Each side of a walking toy has a crank that swings a leg at 90 rpm, and pupils must be able to push it on and pull it off. From its inner face, the steel axle's end is a hexagon 2.5 mm across flats for 3.5 mm, then a 2.2 mm round that ends at 5 mm and should finish flush. The leg's 3.2 mm pin turns freely 8 mm from the axle and begins to bend 7 mm out from the same face; the toy's base lies 22.8 mm below the axle. A held leg loads the pin with 11 N, or 88 mN·m at the axle, and 10,000 cranks are needed a year, one pattern for both sides.

Flush with the axle's end means 5 mm thick, and that also keeps the crank 2 mm clear of the leg's bend. It is a solid polypropylene moulding, pear-shaped: a 20 mm round about the axle and a nose of 6 mm radius that leaves about 5 mm of material beyond the pin. It reaches 15 mm from the axle, well above the base.

The socket is 2.55 mm across flats, so the hexagon slides in and carries the torque. Grip comes from two other places. Three narrow ribs on alternate flats press on the hexagon by 0.05 mm each, and the round end sits in a 2.1 mm bore. The bore alone is short, and the crank could rock off it. Ribs that narrow yield to a hand's push.

The pin's hole is 3.4 mm, for free running. The socket and the pin's hole have lead-ins where axle and pin enter. The 2.1 mm bore widens only at the outer face, so the 0.3 mm chamfer on the axle's tip leads it in. The sides taper by 1 degree for the mould.

CAD program (build123d, mm):

```python
"""Crank."""

from math import asin, cos, degrees, radians, sin
from build123d import *

HEX_AF, HEX_L, HEX_PLAY = 2.5, 3.5, 0.05  # in line at both ends of the axle: they drive the cranks, set them opposite and stop them flush
PILOT_D = 2.2  # the axle's round tips, on which the cranks hold
SOCKET_RIBS = 3  # on alternate flats of the crank's socket: they grip the hexagon, so that the crank can't rock off its pilot
PUSH_FIT = 0.1  # only on the short pilots and the narrow ribs, so that a hand puts the crank on and off
RUNNING = 0.2
LEAD_IN = 0.3  # on rod ends and bores
THROW = 8
CAM_T = 5  # the crank's thickness
CAM_EDGE = 0.4
CRANK_R, CRANK_NOSE_R, CRANK_NOSE_Y = 10, 6, 9
LEG_D = 3.2
CRUSH_W = 0.5
DRAFT = 1
ON_BASE = (Align.CENTER, Align.CENTER, Align.MIN)


def polar(radius, angle):
    return radius * cos(radians(angle)), radius * sin(radians(angle))


def egg(radius, nose_radius, distance):
    """A pear cam: a circle about the origin and a nose toward +y, joined by tangents."""
    lean = degrees(asin((radius - nose_radius) / distance))
    (x0, y0), (x1, y1) = polar(radius, lean), polar(nose_radius, lean)
    with BuildSketch() as outline:
        with BuildLine():
            ThreePointArc((-x0, y0), (0, -radius), (x0, y0))
            Line((x0, y0), (x1, distance + y1))
            ThreePointArc((x1, distance + y1), (0, distance + nose_radius), (-x1, distance + y1))
            Line((-x1, distance + y1), (-x0, y0))
        make_face()
    return outline.sketch


outline = egg(CRANK_R, CRANK_NOSE_R, CRANK_NOSE_Y)
with BuildPart() as crank:  # z = 0 is the inner face, the axle's middle line is the z axis
    extrude(outline, amount=CAM_T, taper=DRAFT)
    fillet(crank.faces().sort_by(Axis.Z)[-1].edges(), CAM_EDGE)
    with BuildSketch():  # the socket, with its ribs and lead-in
        RegularPolygon((HEX_AF + HEX_PLAY) / 2, 6, major_radius=False)
        with PolarLocations((HEX_AF - PUSH_FIT) / 2, SOCKET_RIBS, 90):
            Rectangle(CRUSH_W, CRUSH_W, align=(Align.MIN, Align.CENTER), mode=Mode.SUBTRACT)
    extrude(amount=HEX_L, mode=Mode.SUBTRACT)
    Cone(HEX_AF / 2 + LEAD_IN, HEX_AF / 2 - LEAD_IN, 2 * LEAD_IN, align=ON_BASE, mode=Mode.SUBTRACT)
    with Locations((0, 0, CAM_T)):
        CounterSinkHole((PILOT_D - PUSH_FIT) / 2, (PILOT_D - PUSH_FIT) / 2 + LEAD_IN, counter_sink_angle=90)
    with Locations((0, THROW, CAM_T)):
        CounterSinkHole((LEG_D + RUNNING) / 2, (LEG_D + RUNNING) / 2 + LEAD_IN, counter_sink_angle=90)

result = crank.part
```
